A robotic mower's bumper hangs on fixed posts and slides up to 6.6 mm rearward past them when hit. The part wanted here closes the lower end of a pair of posts, so that the bumper can't drop off.

Datum: midway between the posts, at the level of their tips; x outward, y rearward, z up, in mm.

- Posts: 7.6 across, at y = ±9.5, each with a 3.1 pilot hole from below.
- Bumper plate: its underside runs 0.3 above the tips. Its slot is 8.4 wide and lies along y.
- A wall of the bumper stands at x = -8 and moves with it. On the outer side another slants past, through (18, -1) and (0, -31) in x and y once the bumper is fully pushed in.
- Load: a foot on the bumper, 200 N down on one pair of posts.
- It runs dry, in mud and wet grass.
- Needed: 6,000 a year.

The bumper's plate rests on this part and rubs along it without grease, so I choose PA6, which slides well dry, and mould it.

It is a flanged plate, 3 mm thick and 32 mm long. Outward it reaches x = 13, where there is room; inward it stops at x = -7, 1 mm short of the bumper's wall. Both sides still overlap the slot, by 8.8 and 2.8 mm.

Two 4.4 mm holes take screws into the posts. If the whole 200 N came on the wide side, it would act about 5 mm beyond the screw heads. That is 1,000 N·mm on a section 29 wide and 3 thick, or about 23 MPa, half of what damp nylon yields at.

A rim 1 mm high round the underside, and a small pad between the screws, stiffen the plate. The pad makes it 4.5 mm thick over 11 × 7 mm, so the top may sink a little there, but that spot lies mostly under the bumper's slot, where nothing rubs. All sides lean by 3°, so it drops out of a plain two-part mould.

The model, in FreeCAD:

```python
"""Bumper mount."""

import math
import FreeCAD as App
import Part
from FreeCAD import Vector

WALL, DRAFT = 3, 3
CLEAR = 4.4
MOUNT_Y = (-133, -114)


def tan(degrees):
    return math.tan(math.radians(degrees))


def outline(w, l, r, z, inset=0):
    """A closed wire round a w by l rectangle with corner radius r, moved inward by inset."""
    x, y = w / 2 - r, l / 2 - r
    r -= inset
    arcs = []
    for cx, cy, start in ((x, y, 0), (-x, y, 90), (-x, -y, 180), (x, -y, 270)):
        angles = [math.radians(start + turn) for turn in (0, 45, 90)]
        arcs.append([Vector(cx + r * math.cos(a), cy + r * math.sin(a), z) for a in angles])
    edges = []
    for arc, after in zip(arcs, arcs[1:] + arcs[:1]):
        edges.append(Part.Arc(*arc).toShape())
        edges.append(Part.LineSegment(arc[-1], after[0]).toShape())
    return Part.Wire(edges)


def pad(w, l, z0, z1, r):
    """The outline at z0, leaning in by DRAFT on its way to z1."""
    inset = abs(z1 - z0) * tan(DRAFT)
    return Part.makeLoft([outline(w, l, r, z0), outline(w, l, r, z1, inset)], True, True)


def hole(x, y, d, z0, z1):
    return Part.makeCylinder(d / 2, z1 - z0, Vector(x, y, z0))


def post(x, y, d, z0, z1):
    """A round boss or core, d across at its tip z1 and wider toward its root z0."""
    height = abs(z1 - z0)
    return Part.makeCone(d / 2 + height * tan(DRAFT), d / 2, height, Vector(x, y, z0), Vector(0, 0, z1 - z0))


def cap(inset, z0, z1):
    """A round post with a flat, drafted side at -x."""
    x0 = inset - 7
    x1 = x0 + abs(z1 - z0) * tan(DRAFT)
    side = Part.makePolygon([
        Vector(x0, -20, z0),
        Vector(20, -20, z0),
        Vector(20, -20, z1),
        Vector(x1, -20, z1),
        Vector(x0, -20, z0),
    ])
    block = Part.Face(side).extrude(Vector(0, 40, 0))
    return post(-3, 0, 32 - 2 * inset, z0, z1).common(block)


def make_bumper_mount():
    pitch = MOUNT_Y[1] - MOUNT_Y[0]
    mount = cap(0, 0, -WALL - 1)
    mount = mount.cut(cap(1.5, -WALL - 2, -WALL))
    mount = mount.fuse(pad(11, 7, -1, -WALL - 1.5, 1))
    mount = mount.cut([hole(0, s * pitch / 2, CLEAR, -4, 1) for s in (1, -1)])
    return mount.removeSplitter()


result = make_bumper_mount()
Part.show(result)
```
